- The face of a soccer robot: it covers three cameras and lands on the floor when the robot falls forward, about 13 J in all.
- Datum: top of the neck z = 0, front of the head's back plate y = 0, y to the rear, x = 0 in the middle.
- Fixing: two tapping screws, 2.9 x 9.5 mm, from behind through the plate at x = ±40, z = 42.
- Front lens: 26 mm across, 25° down, rim centre at y = -64.5, z = 9.4, its upper edge at y = -70. It slides 16 mm straight back in a fall.
- Side lenses: 14 mm across, tips at x = ±47, y = -31, z = 25.
- Brow foam: 48 x 12 mm, glued inside at z = 31 to 43, ahead of stiff walls that end at y = -48.
- Decoration: two 18 mm eyes at x = ±28, z = 36, and a curved foam smile at z = -8.
- Nothing above z = 65.
- Four a year.

A double-curved shell with inner lugs would need a mould in any formed process, and four a year cannot pay for one. It is printed in PA12, which is tough enough to flex on landing. The skin is 1.5 mm thick, 108 mm wide and 74 mm high, with its top at z = 54.

The front lens must hit first and then get out of the way. A swelling round it ends about 7 mm behind the lens's upper edge. So the lens gives way by 7 mm, the cover lands, and more than half of the 16 mm travel is left. The hole is 29 mm wide and cut along the slide's direction, which leaves 1.5 mm on either side of the lens, but only about 0.7 mm above and 1 mm below its tilted rim.

The side holes are 16 mm. On their axis the lens tips stand about 1 mm inside the skin's outer face, so the rim hides little of a wide view. The skin curves inward toward the front, so the front edge of each tip stands about 3 mm out of it.

Two lugs, 10 mm deep with 2.3 mm holes, take the tapping screws. Shallow seats place the eyes and the smile for gluing.

The part in CadQuery (millimetres):

```python
"""Head cover. The brief's datum lies at y = 4, z = 166 here."""

import math
import cadquery as cq

SHEET = 1.5
NECK_TOP = 166
NOSE_TILT = 25
NOSE_ROOT_Y = -16
NOSE_UP = 26
NOSE_REACH = 37
NOSE_HOLE = 29
NOSE_HOLE_Z = 177.3
SIDE_CAMERA = (-27, 191)
HEAD_REAR, HEAD_LUGS = 4, [(-40, 208), (40, 208)]
EYE_D, EYE_X, EYE_Y, EYE_Z, EYE_TURN = 18, 28, -49.5, 202, 15
SMILE_Y = -45.5
SMILE_Z = 158
SMILE_TILT = 17
SMILE_R = 90
SKIN = 1.5
HEAD_ROWS = [(144, 46, -39), (162, 51, -45), (185, 53, -50), (203, 54, -51), (210, 54, -51), (215, 53, -50), (218, 51, -48), (220, 46, -43)]  # z, half width, front
HEAD_FULL = 2.6
NOSE_ROOT = cq.Vector(0, NOSE_ROOT_Y, NECK_TOP + SHEET)
NOSE_RISE = cq.Vector(0, -math.sin(math.radians(NOSE_TILT)), math.cos(math.radians(NOSE_TILT)))
NOSE = cq.Plane(NOSE_ROOT + NOSE_RISE * NOSE_UP, cq.Vector(1, 0, 0), cq.Vector(1, 0, 0).cross(NOSE_RISE))  # 37 mm behind the front lens's rim, looking along the lens


def polar(r, degrees):
    return cq.Vector(r * math.cos(math.radians(degrees)), r * math.sin(math.radians(degrees)), 0)


def arch(z, half, mid, reach, full):
    """Half an oval at height z, from the line y = mid out to y = reach. full: 2 is an ellipse, 6 nearly square."""
    turns = [k * math.pi / 400 for k in range(401)]
    fine = [cq.Vector(half * math.copysign(abs(math.cos(t)) ** (2 / full), math.cos(t)), mid + (reach - mid) * (math.sin(t) ** (2 / full) if 0 < k < 400 else 0), z) for k, t in enumerate(turns)]
    run = [0]
    for a, b in zip(fine, fine[1:]):
        run.append(run[-1] + (b - a).Length)
    marks = [(sum(r <= s for r in run) - 1, s) for s in (run[-1] * k / 16 for k in range(1, 16))]
    points = [fine[0], *(fine[i] + (fine[i + 1] - fine[i]) * ((s - run[i]) / (run[i + 1] - run[i])) for i, s in marks), fine[-1]]
    ways = [cq.Vector(0, way * math.copysign(run[-1] / 16, reach - mid), 0) for way in (1, -1)]
    return cq.Edge.makeSpline(points, tangents=ways, parameters=list(range(17)), scale=False)


def even(rows, count=12):
    """Rows at even steps, on curves that pass through the given ones and never overshoot them."""
    steps = [math.hypot(b[0] - a[0], max(abs(v - u) for u, v in zip(a[1:], b[1:]))) for a, b in zip(rows, rows[1:])]
    rates = [[(v - u) / h for u, v in zip(a, b)] for a, b, h in zip(rows, rows[1:], steps)]
    slopes = [rates[0], *([2 * p * q / (p + q) if p * q > 0 else 0 for p, q in zip(a, b)] for a, b in zip(rates, rates[1:])), rates[-1]]
    for i in range(count):
        s, k = i * sum(steps) / (count - 1), 0
        while k < len(steps) - 1 and s > steps[k]:
            s, k = s - steps[k], k + 1
        t, h = s / steps[k], steps[k]
        yield [(1 + 2 * t) * (1 - t) ** 2 * a + t * (1 - t) ** 2 * h * p + t * t * (3 - 2 * t) * b + t * t * (t - 1) * h * q for a, b, p, q in zip(rows[k], rows[k + 1], slopes[k], slopes[k + 1])]


def shell(rows, mid, full, wall=0, count=9):
    """Half of a lofted body through rows (z, half width, reach). With wall: the room inside it, open toward y = mid."""
    sections = []
    for z, half, reach in even(rows, count):
        way = math.copysign(1, reach - mid)
        rim = arch(z, half - wall, mid, reach - way * wall, full)
        a, b, out = rim.startPoint(), rim.endPoint(), cq.Vector(0, -way * wall, 0)
        corners = [b, b + out, a + out, a] if wall else [b, a]
        sections.append(cq.Wire.assembleEdges([rim, *(cq.Edge.makeLine(p, q) for p, q in zip(corners, corners[1:]))]))
    return cq.Solid.makeLoft(sections)


EYES = [cq.Plane((s * EYE_X, EYE_Y, EYE_Z), polar(1, s * EYE_TURN), polar(1, 270 + s * EYE_TURN)) for s in (-1, 1)]
SMILE = cq.Plane((0, SMILE_Y, SMILE_Z), (1, 0, 0), (0, -math.cos(math.radians(SMILE_TILT)), -math.sin(math.radians(SMILE_TILT))))


def lips():
    """Two lips, and a dimple at each corner."""
    shape = cq.Workplane("XY", origin=(0, 0, -10))
    w = 4.2 / 2
    for sag in (0, -12):
        rise = 4 - sag
        r = (23**2 + rise**2) / (2 * rise)
        turn = math.atan2(23, r - rise)
        dx, dy = w * math.sin(turn), w * math.cos(turn)
        shape = (
            shape.moveTo(-23 - dx, 4 - dy)
            .threePointArc((0, sag - w), (23 + dx, 4 - dy))
            .threePointArc((23 + dy, 4 + dx), (23 - dx, 4 + dy))
            .threePointArc((0, sag + w), (-23 + dx, 4 + dy))
            .threePointArc((-23 - dy, 4 + dx), (-23 - dx, 4 - dy))
            .close()
            .extrude(20)
        )
    for s in (-1, 1):
        shape = shape.moveTo(s * 24, 3.5).slot2D(14, 5.5, -s * 55).extrude(20)
    return shape


top, chin = HEAD_ROWS[-1][0], HEAD_ROWS[0][0] + 2
seat = lips().intersect(cq.Workplane("XZ", origin=(0, 30, -SMILE_R)).circle(SMILE_R).extrude(60))

nose = (
    cq.Workplane(NOSE)
    .workplane(offset=NOSE_REACH - 9.5)
    .circle((NOSE_HOLE + 3) / 2)
    .workplane(offset=9.5 - 22)
    .moveTo(0, 4)
    .circle((NOSE_HOLE + 13) / 2)
    .loft()
)

cover = cq.Workplane(obj=shell(HEAD_ROWS, HEAD_REAR, HEAD_FULL, count=16))
cover = cover.union(cq.Workplane(obj=seat.val().moved(SMILE.location))).union(nose)
for eye in EYES:
    cover = cover.union(cq.Workplane(eye).circle(EYE_D / 2).extrude(-10))
cover = cover.cut(cq.Workplane(obj=shell([(HEAD_ROWS[0][0] - 1, *HEAD_ROWS[0][1:]), *HEAD_ROWS[1:-3], *[(z - SKIN, *row) for z, *row in HEAD_ROWS[-3:]]], HEAD_REAR, HEAD_FULL, SKIN, 16)))
for eye in EYES:
    cover = cover.cut(cq.Workplane(eye).circle((EYE_D + 0.4) / 2).extrude(5))

for x, z in HEAD_LUGS:
    lug = (
        cq.Workplane("XZ", origin=(x, HEAD_REAR, z))
        .polyline([(-4, -4), (4, -4), (4, top - 1 - z), (-4, top - 1 - z)])
        .close()
        .extrude(10)
        .edges("|Y and <Z")
        .fillet(3.9)
        .cut(cq.Workplane("XZ", origin=(x, HEAD_REAR, z)).circle(2.3 / 2).extrude(10))
    )
    cover = cover.union(lug)

neck = (
    cq.Workplane("YZ", origin=(-70, 0, 0))
    .polyline([(-70, 130), (-70, chin), (-38, chin), (-27, 160), (HEAD_REAR + 1, 163), (HEAD_REAR + 1, 130)])
    .close()
    .extrude(140)
    .edges(cq.selectors.NearestToPointSelector((0, -38, chin)))
    .fillet(6)
    .edges(cq.selectors.NearestToPointSelector((0, -27, 160)))
    .fillet(12)
)
cover = (
    cover.cut(neck)
    .cut(cq.Workplane("XZ", origin=(0, 0, NOSE_HOLE_Z)).circle(NOSE_HOLE / 2).extrude(70))
    .cut(cq.Workplane("YZ", origin=(-70, *SIDE_CAMERA)).circle(16 / 2).extrude(140))
)

result = cover
```
